The rear edge of an equipment platform rests on two upright posts of 60 x 60 x 4 mm square tube, with 8 mm outer corners. The platform is 8 mm plate and is held by one M10 x 20 bolt in the middle of each post, put in from above. The inside of the tube is out of reach by hand.

Close the top of the post so that the platform can sit on it and the bolt can hold. Each post carries about 1 kN. Nothing may stand out beyond the tube's sides. The posts are welded and painted before the platform goes on. Number needed: twelve a year.

The bolt has to find its thread in the cap, because no nut can be held inside the tube. An M10 x 20 has 12 mm left below the 8 mm platform. A 10 mm plate gives a full diameter of thread, and the bolt's end just comes through.

That thickness is far more than 1 kN asks for, since the tube's walls lie close around the bolt and the platform rests on the cap's whole face.

The outline repeats the tube, 60 x 60 mm with 8 mm corners, so the weld runs round the edge and nothing stands out. The cap is laser-cut from S235, like the post, and the hole is tapped in its centre.

The part in OpenSCAD (millimetres):

```openscad
// Post cap.

$fn = 96;

POST = 60;
POST_WALL = 4;
POST_CAP_T = 10;
HOLE_D = 10;

eps = 0.01;

// A plate about its middle, on z = 0, with rounded corners.
module plate(w, h, t, radius) {
    linear_extrude(t)
        offset(r = radius)
            square([w - 2 * radius, h - 2 * radius], center = true);
}

difference() {
    plate(POST, POST, POST_CAP_T, radius = 2 * POST_WALL);

    // Hole along z, right through.
    translate([0, 0, -eps])
        cylinder(d = HOLE_D, h = POST_CAP_T + 2 * eps);
}
```
